- Purpose: pulls on a robot's link arm with the force of a spring pack, up to 29.5 kN, always in tension.
- Datum: the rod's rear end, z = 0, which rests in a spring piston with a 38.3 mm socket, 4 mm deep. An M20 screw comes through the piston and reaches 36 mm past this face.
- The front end meets the flat face of an eye at z = 567. An M20 stud stands 30 mm out of the eye.
- Two PTFE-lined bushes of 38.2 mm bore, 38.1 mm long, and a wiper for 38.1 mm slide over z = 24 to 558.
- Stroke about 240 mm, many times an hour, without added grease, in a cleanroom.
- 200 needed each year.

Dry bushes and a wiper need a hard, smooth surface over nearly the whole length. Bought hardened, chromed shaft of 38.1 mm already has it, so I leave the outside untouched but for a short lead-in at the front: one diameter, no shoulders. The bar is sawn 2 mm too long, then faced to 567 mm, chamfered at the front, drilled and tapped on the lathe.

Each end has an M20 thread, 40 mm deep at the piston and 34 mm at the eye. Both are deeper than their screws reach, so the end faces close first. The thread is the weakest section of the joint: 29,500 N / 245 mm² = 120 MPa in the screw. The rod, with 826 mm² left round a thread, sees 36 MPa. Even the thin end of the lead-in keeps over 600 mm², so it stays under 50 MPa.

Keeping the threads inside the bar leaves the full diameter free to run up to 9 mm from the eye.

The front end goes first through both bushes and the wiper at assembly. A square edge, with only 0.05 mm a side in the bushes, would score the PTFE and cut the wiper's lips. So that end has a lead-in chamfer 4 mm long at about 15 degrees to the axis, down to 36 mm at the face, which enters a bush with 1.1 mm a side. Its edges are rounded to 1 mm and polished; it stays nearly 5 mm clear of the wiper's track. The chamfer cuts through the chrome, so once the eye is on, the groove behind it is filled flush with sealant, against rust.

CAD program (FreeCAD, mm):

```python
"""Piston rod."""

import FreeCAD as App
import Part
from FreeCAD import Vector
import math

A2_OUT, A2_HIGH = 350, 750
POSE = {"A1": 72, "A2": -114, "A3": 98, "A4": 0, "A5": 0, "A6": 0}
PITCH = {3: 0.5, 4: 0.7, 5: 0.8, 6: 1, 8: 1.25, 10: 1.5, 12: 1.75, 16: 2, 20: 2.5}
TRUNNION = (-350, 625)
BARREL_Y = -280
LUG_AT = (-10, 190)
ROD_D = 38.1
ROD_BACK = -107
ROD_EYE_L = 72
ROD_LEAD_D, ROD_LEAD_L, ROD_ROUND = 36, 4, 1  # lead-in at the front, for the bushes and the wiper: diameter at the face, length, radius of its polished edges


def tap(mouth, direction, size, depth):
    """The room of a blind tapped hole that goes from its mouth along direction."""
    pitch = PITCH[size]
    tap_room = 2.5 * pitch  # how much deeper than its thread a blind hole is drilled
    start = mouth - direction
    thread = Part.makeCylinder(size / 2, depth + 1, start, direction)
    core = Part.makeCylinder(size / 2 - pitch / 2, depth + tap_room + 1, start, direction)
    return thread.fuse(core)


LINK_AT = App.Placement(Vector(A2_OUT, 0, A2_HIGH), App.Rotation(Vector(0, 1, 0), POSE["A2"]))
LUG = LINK_AT.multVec(Vector(LUG_AT[0], BARREL_Y, LUG_AT[1]))
REACH = math.hypot(LUG.x - TRUNNION[0], LUG.z - TRUNNION[1])
ROD_L = round(REACH - ROD_EYE_L - ROD_BACK)
ROD_CUTS = {
    "piston screw": tap(Vector(0, 0, 0), Vector(0, 0, 1), 20, 40),
    "eye stud": tap(Vector(0, 0, ROD_L), Vector(0, 0, -1), 20, 34),
}

lead_z = ROD_L - ROD_LEAD_L
piece = Part.makeCylinder(ROD_D / 2, lead_z)
piece = piece.fuse(Part.makeCone(ROD_D / 2, ROD_LEAD_D / 2, ROD_LEAD_L, Vector(0, 0, lead_z))).removeSplitter()

# both edges of the lead-in
edges = [e for e in piece.Edges if isinstance(e.Curve, Part.Circle) and e.CenterOfMass.z > lead_z - 1]
piece = piece.makeFillet(ROD_ROUND, edges)

result = piece.cut(list(ROD_CUTS.values())).removeSplitter()
Part.show(result)
```
